Static charge from a turntable has to reach earth without passing through its greased bearing. One part on the fixed side must rub on the steel spindle. Yearly need: 50.

Datum: the fixed ring's top z 0; origin below the line of contact; spindle axis at x 0, y 34.

- Spindle: diameter 68, turning either way at up to 45° a second. Two upright vee notches, 5.6 wide, cross the contact height; the part must not drop into them.
- Fixed ring: M3 threads at x 38, y 6.5 and y 14.
- Turning parts pass above, from z 18.
- Contact must hold without adjustment.
- Clean room, dry.

The part has to be spring and conductor in one, so it is phosphor bronze, 0.46 thick, laser cut and bent once.

An 11 x 18 foot lies on the ring under two M3 screws. From it rises an upright tab, and from the tab a blade 8 high runs along the tangent to the spindle. The contact line lies 32.5 from the tab, which gives the blade length to flex, and the tip goes 8 past it.

Being straight and longer than a notch is wide, the blade bridges the notch from edge to edge. It moves in by only 34 - √(34² - 2.8²) = 0.1 mm there. The tip's corners are rounded to 3.

The blade stands from z 4 to 12, which leaves 6 under the turning parts. It is shown upright and just touching the spindle, so as drawn nothing presses it on. Bending it 6° past square would load it, but only on its upper edge: to twist the blade upright takes 33 N mm, and the spindle's push of 0.6 N, 4 above the blade's middle, gives 2.4.

Before it is made, both holes must therefore move 1 toward the tab, to y 5.5 and 13 on the part, and the bend stays square. On the ring's threads the blade then stands 1 into the spindle's path, and bears on it over its full height with 3 x 110 000 x 0.065 / 32.5³ x 1 = 0.6 N.

The part in FreeCAD (millimetres):

```python
"""Ground wiper."""

from math import sqrt

import FreeCAD as App
import Part
from FreeCAD import Vector

CLEAR = {3: 3.4, 4: 4.5, 5: 5.5}
SPINDLE_D = 68
WIPER_T, WIPER_BEND_R, WIPER_X, WIPER_FOOT, WIPER_BLADE_Z, WIPER_TIP = 0.46, 1, 38, (11, 18), (4, 12), 8
WIPER_SCREWS = [(WIPER_X, y - SPINDLE_D / 2) for y in (6.5, 14)]


def folded(x, length, high, radius, thickness):
    """The section of a bent sheet, across x: a foot along y and a leg up z, with the leg's inner face on y = 0."""
    bend_y, bend_z = radius, thickness + radius
    outer = radius + thickness

    def middle(r):
        return Vector(x, bend_y - r / sqrt(2), bend_z - r / sqrt(2))

    leg_out, leg_in = Vector(x, -thickness, bend_z), Vector(x, 0, bend_z)
    foot_out, foot_in = Vector(x, bend_y, 0), Vector(x, bend_y, thickness)
    top_out, top_in = Vector(x, -thickness, high), Vector(x, 0, high)
    end_out, end_in = Vector(x, length, 0), Vector(x, length, thickness)
    edges = [
        Part.LineSegment(top_out, leg_out).toShape(),
        Part.Arc(leg_out, middle(outer), foot_out).toShape(),
        Part.LineSegment(foot_out, end_out).toShape(),
        Part.LineSegment(end_out, end_in).toShape(),
        Part.LineSegment(end_in, foot_in).toShape(),
        Part.Arc(foot_in, middle(radius), leg_in).toShape(),
        Part.LineSegment(leg_in, top_in).toShape(),
        Part.LineSegment(top_in, top_out).toShape(),
    ]
    return Part.Face(Part.Wire(edges))


# Origin: on the fixed ring, under the line on which it rubs the spindle. It leads the turntable's charge past the bearing, and spans the notches
(width, length), (low, high) = WIPER_FOOT, WIPER_BLADE_Z
root = WIPER_X - width / 2
foot = folded(root, length, high, WIPER_BEND_R, WIPER_T).extrude(Vector(width, 0, 0))

blade = Part.makeBox(root + WIPER_TIP, WIPER_T, high - low, Vector(-WIPER_TIP, -WIPER_T, low))
tip_edges = [
    e for e in blade.Edges
    if abs(e.CenterOfMass.x + WIPER_TIP) < 1e-6 and abs(e.Length - WIPER_T) < 1e-6
]
blade = blade.makeFillet(3, tip_edges)

wiper = foot.fuse(blade).removeSplitter()
for x, y in WIPER_SCREWS:
    wiper = wiper.cut(Part.makeCylinder(CLEAR[3] / 2, WIPER_T + 2, Vector(x, y + SPINDLE_D / 2, -1)))

result = wiper
Part.show(result)
```
